Please design the lower half of a hand-squeezed potato press: it carries the cup, forms the lower handle and holds the pivot block in front.

Datum: cup axis, underside of the cup's rim; x to the rear, z up. The cup is 83 mm outside. Its wall curves out under the rim at 3.5 mm radius, and the rim ends at 91.5 mm diameter. The moulded pivot block takes two 6 mm ends, 12 mm between centres, reaching x −65.6, z −29.3. The pivot is at x −55, z 29.8. The grip is 141 mm long and closes on two parallel 6 mm legs, 24 mm between centres. Its front is at x 88.1, z −5.6, and it rises 10° rearward. Its keys, 4.7 mm long and 19.7 mm across, sit 120 mm behind its front.

At worst the cup pushes down with 617 N, the hand lifts mid-grip with 150 N and the block pulls up with 467 N. It hangs from an 8 mm hook and is washed in a dishwasher. 40,000 a year.

Grip and block both take 6 mm round legs, so one continuous rod can do everything without a joint. It is CNC bent, notched and polished.

At the neck, where the legs meet the ring, the hand gives 150 N × 114 mm = 17 N m. Over two legs of 21.2 mm³ that is about 400 MPa. Soft stainless would set, so I use hard drawn 301 spring steel with a yield near 1,000 MPa.

The ring's centre line has a 45 mm radius. That leaves 0.5 mm round the cup and puts the rod's crest where the flat of the rim begins. Behind it the legs drop 7.5 mm to reach the grip's line. In front, the ends turn down for 26 mm inside the block, so they cannot slide straight back out.

Bends are 9 or 15 mm on the centre line, never under one diameter inside. Notches 5 mm long and 1 mm deep take the keys, behind the hand's centre, where the legs hardly bend. The closing loop is 32 mm wide inside.

The part in CadQuery (millimetres):

```python
"""Frame. Its origin is the middle of the ring, on the rod's centre line, 3 mm below the underside of the cup's rim.

PIVOT and RING_Z are heights above the cup's underside.
"""

from math import asin, atan, cos, hypot, sin, tan

import cadquery as cq

CUP_D, CUP_H, CUP_T = 83, 72, 0.8
FLARE_R = 3.5
ROD_D, ROD_CHAMFER, TIGHT_R, EASY_R = 6, 0.5, 9, 15
LEG_Y = 12
LOOP_R, LOOP_LEAD = 19, 9  # a lead runs from a leg's corner to the start of the arc
RING_R, RING_LEAD, RING_Z = CUP_D / 2 + FLARE_R, 7, CUP_H - CUP_T - ROD_D / 2
NOSE_Y, STEP_X, STEP_DROP = 6, 60, 7.5
FRAME_RISE, FRAME_LOOP_AT, FRAME_GRIP_AT = 10, 194.5, 28.5
KNEE_X, ANCHOR = -63, 60  # the ends turn down inside the pivot block, which the names call link
PIVOT = (-55, 0, 101)
LINK_LEAN = 9.5
PAD_FRONT = 6.7
PAD_BACK = 5.3
PAD_X = (PAD_BACK - PAD_FRONT) / 2
KEY_X, KEY_L, KEY_DEPTH, KEY_R = 120, 5, 1, 0.5  # a notch inside each leg keys the grip, where the leg hardly bends
KEY_W = 2 * (LEG_Y + KEY_DEPTH) - ROD_D


def at(place, point):
    return cq.Vector((place * cq.Location(point)).toTuple()[0])


FRAME_HANDLE = cq.Location((STEP_X, 0, -STEP_DROP), (0, 1, 0), -FRAME_RISE)
FRAME_GRIP = FRAME_HANDLE * cq.Location((FRAME_GRIP_AT, 0, 0))


def run_in(radius, y, lead, side):
    """A leg at y meets a ring on its +x or -x side, along a tangent: the leg's corner, and the start of the arc."""
    reach = hypot(radius, lead)
    corner = asin(y / reach)
    start = corner + atan(lead / radius)
    return (
        cq.Vector(side * reach * cos(corner), y, 0),
        cq.Vector(side * radius * cos(start), radius * sin(start), 0),
    )


def loop_points(handle, distance):
    """Corner, start of the arc and far end of a hanging loop."""
    place = handle * cq.Location((distance, 0, 0))
    return [at(place, point) for point in (*run_in(LOOP_R, LEG_Y, LOOP_LEAD, -1), cq.Vector(LOOP_R, 0, 0))]


def bent_line(points, radii):
    """Edges of a polyline with a bend at each inner corner."""
    edges = []
    start = points[0]
    for before, corner, after, radius in zip(points, points[1:], points[2:], radii):
        back = (before - corner).normalized()
        ahead = (after - corner).normalized()
        half = back.getAngle(ahead) / 2
        setback = radius / tan(half)
        bend_start = corner + back * setback
        bend_mid = corner + (back + ahead).normalized() * (radius / sin(half) - radius)
        bend_end = corner + ahead * setback
        edges.append(cq.Edge.makeLine(start, bend_start))
        edges.append(cq.Edge.makeThreePointArc(bend_start, bend_mid, bend_end))
        start = bend_end
    edges.append(cq.Edge.makeLine(start, points[-1]))
    return edges


tip = at(cq.Location(PIVOT, (0, 1, 0), LINK_LEAN), (PAD_X, NOSE_Y, -ANCHOR)) - cq.Vector(0, 0, RING_Z)
knee = cq.Vector(KNEE_X, NOSE_Y, 0)


def frame_path():
    nose, ring_start = run_in(RING_R, NOSE_Y, RING_LEAD, -1)
    neck, ring_end = run_in(RING_R, LEG_Y, RING_LEAD, 1)
    corner, loop_start, loop_end = loop_points(FRAME_HANDLE, FRAME_LOOP_AT)
    step = at(FRAME_HANDLE, (0, LEG_Y, 0))
    half = [
        *bent_line([tip, knee, nose, ring_start], [TIGHT_R, TIGHT_R]),
        cq.Edge.makeThreePointArc(ring_start, cq.Vector(0, RING_R, 0), ring_end),
        *bent_line([ring_end, neck, step, corner, loop_start], [TIGHT_R, EASY_R, EASY_R]),
        cq.Edge.makeTangentArc(loop_start, loop_start - corner, loop_end),
    ]
    return cq.Wire.assembleEdges(half + [edge.mirror("XZ") for edge in reversed(half)])


def key():
    """It reaches across the gap between the legs, into the notch of each."""
    block = cq.Workplane("XY").box(KEY_L, KEY_W, 2 * ROD_D).edges("|Z").fillet(KEY_R)
    return block.val().moved(FRAME_GRIP * cq.Location((KEY_X, 0, 0)))


rod = (
    cq.Workplane(cq.Plane(origin=tip, normal=knee - tip))
    .circle(ROD_D / 2)
    .sweep(frame_path(), transition="transformed", clean=False)
)
rod = rod.faces("%PLANE").edges().chamfer(ROD_CHAMFER)

result = rod.cut(cq.Workplane(obj=key()), clean=False)
```
